- 300 a year, three in each robot arm. It connects a drive's output to the next link and carries the inner ring of the joint's main bearing.
- Datum: output face z = 0. Output 35 mm across, its face 1 mm proud of the drive's fixed case; six M3 threads and two 4 mm pins 120° apart, 4 proud, on a 27 mm circle.
- Fixed housing: floor with a 40 mm hole up to z 2, then a 64 mm chamber where two flat leads coil round this piece.
- Bearing: 50 mm bore, z 12.5 to 19.5.
- Next link: seat at z 19.5, a 33.8 mm spigot 1.5 deep, six M3 screws and five 4 mm pins on a 42 mm circle.
- The leads leave upward at 0°, held by a soft grip 12.6 wide, 4.6 thick and 6 high.
- Worst joint: 40 N m of torque, 27 N m of tilt.

Output lip, bearing seat and link recess all have to run true to each other, so this is turned from aluminium bar, with its holes and notch milled.

A 0.7 mm lip centres it on the output. The neck is 38 mm through the housing's floor and 35 mm above it, which gives the leads more room to wind up. A 53 mm collar stops the bearing on its 50.01 mm journal.

The six output screws sit in a 34 mm recess, which also centres the link. Screws alone would rely on friction, so pins carry the torque. The two in the output, 23.4 mm apart, take 40 / 0.0234 = 1,710 N each, about 120 MPa on 3.6 mm of contact, which rules out plastic here. Five more go on to the link; the sixth place on their circle is left for the leads.

There a notch 12 mm wide squeezes the 12.6 mm grip, and a narrower way below it lets the leads up from the chamber.

The part in CadQuery (millimetres):

```python
"""Roll hub."""

import math
import cadquery as cq

CLEAR = {2: 2.4, 3: 3.4, 4: 4.5}  # clearance holes
JOURNAL_TIGHT = 0.01
DOWEL_D = 4
DOWEL_PLAY = 0.05
OUTPUT_D = 35
OUTPUT_PROUD = 1
OUTPUT_PCD = 27
OUTPUT_DOWELS = (60, 180)
ROLL_BORE = 50
ROLL_OD = 65
SLEEVE_FLOOR = 3
NECK_D, LIP_H = 38, 0.7  # the lip centres the hub on the output
ROLL_NECK_D = 35  # above the housing's floor a roll hub's neck is thinner, so that the leads wind on past the joint's range
RECESS_D = 34
HUB_COLLAR_D, HUB_COLLAR_Z, HUB_SEAT_Z, HUB_TOP = 53, 11.5, 12.5, 19.5
HUB_FLOOR, HUB_BORE, LINK_PCD = 14.5, 18, 42
LINK_DOWELS = range(60, 360, 60)
LINK_DOWEL_IN = 5.5
NOTCH_X, NOTCH_W, NOTCH_R, WAY_W = 19.5, 12, 2.2, 9.6
GRIP_H = 6
GRIP_ROOM = GRIP_H + 0.3


def polar(r, angle):
    return r * math.cos(math.radians(angle)), r * math.sin(math.radians(angle))


def at_angles(pcd, angles, z):
    return cq.Workplane("XY", origin=(0, 0, z)).pushPoints([polar(pcd / 2, angle) for angle in angles])


def ring_of(pcd, count, z):
    """Places on a hole circle, to either side of the x axis."""
    return at_angles(pcd, [(k + 0.5) * 360 / count for k in range(count)], z)


BREAK = 0.4  # on turned edges
JOURNAL_R = (ROLL_BORE + JOURNAL_TIGHT) / 2
FLOOR_Z = SLEEVE_FLOOR - OUTPUT_PROUD
ROLL_HUB = [
    (NECK_D / 2, FLOOR_Z - BREAK),
    (NECK_D / 2 - BREAK, FLOOR_Z),
    (ROLL_NECK_D / 2, FLOOR_Z),
    (ROLL_NECK_D / 2, HUB_COLLAR_Z),
    (HUB_COLLAR_D / 2, HUB_COLLAR_Z),
    (HUB_COLLAR_D / 2, HUB_SEAT_Z),
    (JOURNAL_R, HUB_SEAT_Z),
    (JOURNAL_R, HUB_TOP - BREAK),
    (JOURNAL_R - BREAK, HUB_TOP),
]


def hub(profile, floor):
    """The hub's body: a lip that fits the actuator's output, six screws, a recess for their heads, and two dowels."""
    top = profile[-1][1]
    corners = [
        (0, 0),
        (OUTPUT_D / 2, 0),
        (OUTPUT_D / 2, 0.3 - LIP_H),
        (OUTPUT_D / 2 + 0.3, -LIP_H),
        (NECK_D / 2 - BREAK, -LIP_H),
        (NECK_D / 2, BREAK - LIP_H),
        *profile,
        (RECESS_D / 2 + BREAK, top),
        (RECESS_D / 2, top - BREAK),
        (RECESS_D / 2, floor),
        (0, floor),
    ]
    return (
        cq.Workplane("XZ")
        .polyline(corners)
        .close()
        .revolve(360, (0, 0), (0, 1))
        .cut(ring_of(OUTPUT_PCD, 6, 0).circle(CLEAR[3] / 2).extrude(floor))
        .cut(at_angles(OUTPUT_PCD, OUTPUT_DOWELS, 0).circle((DOWEL_D + DOWEL_PLAY) / 2).extrude(floor))
    )


def notch(width, mouth, end, r, z):
    return (
        cq.Workplane("XY", origin=(end, 0, z[0]))
        .box(mouth - end, width, z[1] - z[0], centered=(False, True, False))
        .edges("|Z and <X")
        .fillet(r)
    )


link_dowel_z = HUB_TOP - LINK_DOWEL_IN - 1

result = (
    hub(ROLL_HUB, HUB_FLOOR)
    .cut(cq.Workplane("XY").circle(HUB_BORE / 2).extrude(HUB_FLOOR))
    .cut(ring_of(LINK_PCD, 6, HUB_COLLAR_Z).circle(3 / 2).extrude(HUB_TOP - HUB_COLLAR_Z))
    .cut(at_angles(LINK_PCD, LINK_DOWELS, link_dowel_z).circle(DOWEL_D / 2).extrude(HUB_TOP - link_dowel_z))
    .cut(notch(NOTCH_W, ROLL_OD / 2, NOTCH_X, NOTCH_R, (HUB_TOP - GRIP_ROOM, HUB_TOP)))
    .cut(notch(WAY_W, ROLL_OD / 2, NOTCH_X, NOTCH_R, (HUB_COLLAR_Z, HUB_TOP)))
)
```
